- Stands on a sprayer's engine base and carries the front bearing of the fan shaft, with the fan casing hung behind it.
- Datum: the fan's axis, which runs lengthwise 103 mm above the 4 mm steel base.
- Front side: a flanged bearing unit, 95 mm square, four M10 bolts on a 70 mm square. Its 25 mm shaft passes through.
- Rear side: the casing's flat back plate lies against the part and takes four M8 bolts, 120 mm to each side, 62 mm below and 128 mm above the axis.
- Pulleys and belts begin about 50 mm ahead of the back plate.
- Loads: belt pull of about 600 N, mostly sideways; and 140 N m fore and aft from the 28 kg fan unit, 170 mm behind, in a 3 g bump.
- Outdoors. 300 a year.

The casing's overhang bends this part fore and aft, the direction in which a flat plate is weakest. A 320 × 4 mm plate alone would carry 140,000 / 853 = 164 MPa and would whip. Turning both sides forward into lips, 28 mm deep overall, raises the second moment from about 1,700 to 43,600 mm⁴. The stress falls to about 78 MPa, and the lips still end well short of the belts.

So it becomes a shallow tray, open forward: 320 mm wide, 272 mm high, with a third lip along the top. The wide web takes the belt's sideways pull in its own plane. Its back is flat for the casing.

It is laser-cut from 4 mm S235 and bent in three lines. The top corners are notched by 9 mm so that the bends don't meet. A 42 mm hole clears the shaft, 11 and 9 mm holes take the bolts, and all are cut in one go, which holds bearing and casing in line. The lower edge stays plain for welding to the base.

The part in CadQuery (millimetres):

```python
"""Pedestal. A shallow tray, open forward, that stands on the engine base.
The origin is the sprayer's, not the fan's axis: x points forward and z up, the axis runs along x at y = 0, z = 547, and the flat back lies at x = -392."""

import cadquery as cq

SIDES = (-1, 1)
CLEAR = {4: 4.5, 5: 5.5, 6: 6.6, 8: 9, 10: 11, 20: 21}  # clearance holes
PLATE = 4
HULL_REAR = -392
BASE_TOP = 444
FAN_Z = 547
PEDESTAL_HALF, PEDESTAL_TOP, PEDESTAL_DEEP = 160, 716, 28
PEDESTAL_BOLTS = [(y, z) for y in (-120, 120) for z in (485, 675)]
UNIT_BOLTS, UNIT_HOLE = 70, 42  # for UCF205: its bolts, and the shaft's way through the wall


def square_of(length, width=None):
    return [(a * length / 2, b * (width or length) / 2) for a in SIDES for b in SIDES]


def block(x, deep, wide, high):
    """A block on the base's top, centred across, whose back lies at x."""
    return cq.Workplane("XY", origin=(x, 0, BASE_TOP)).box(deep, wide, high, centered=(False, True, False))


corner = 2 * PLATE + 1

# the back with its two side flanges, bent to an inside radius of PLATE
side_high = PEDESTAL_TOP - corner - BASE_TOP
sides = (
    block(HULL_REAR, PEDESTAL_DEEP, 2 * PEDESTAL_HALF, side_high)
    .edges("|Z and <X")
    .fillet(2 * PLATE)
    .cut(
        block(HULL_REAR + PLATE, PEDESTAL_DEEP, 2 * (PEDESTAL_HALF - PLATE), side_high)
        .edges("|Z and <X")
        .fillet(PLATE)
    )
)

# the back with its top flange, clear of the side flanges at the corners
roof_wide, roof_high = 2 * (PEDESTAL_HALF - corner), PEDESTAL_TOP - BASE_TOP
roof = (
    block(HULL_REAR, PEDESTAL_DEEP, roof_wide, roof_high)
    .edges("|Y and <X and >Z")
    .fillet(2 * PLATE)
    .cut(
        block(HULL_REAR + PLATE, PEDESTAL_DEEP, roof_wide, roof_high - PLATE)
        .edges("|Y and <X and >Z")
        .fillet(PLATE)
    )
)

pedestal = (
    sides.union(roof)
    .copyWorkplane(cq.Workplane("YZ", origin=(HULL_REAR, 0, 0)))
    .pushPoints([(0, FAN_Z)])
    .circle(UNIT_HOLE / 2)
    .cutThruAll()
    .pushPoints([(y, FAN_Z + z) for y, z in square_of(UNIT_BOLTS)])
    .circle(CLEAR[10] / 2)
    .cutThruAll()
    .pushPoints(PEDESTAL_BOLTS)
    .circle(CLEAR[8] / 2)
    .cutThruAll()
)

result = pedestal
```
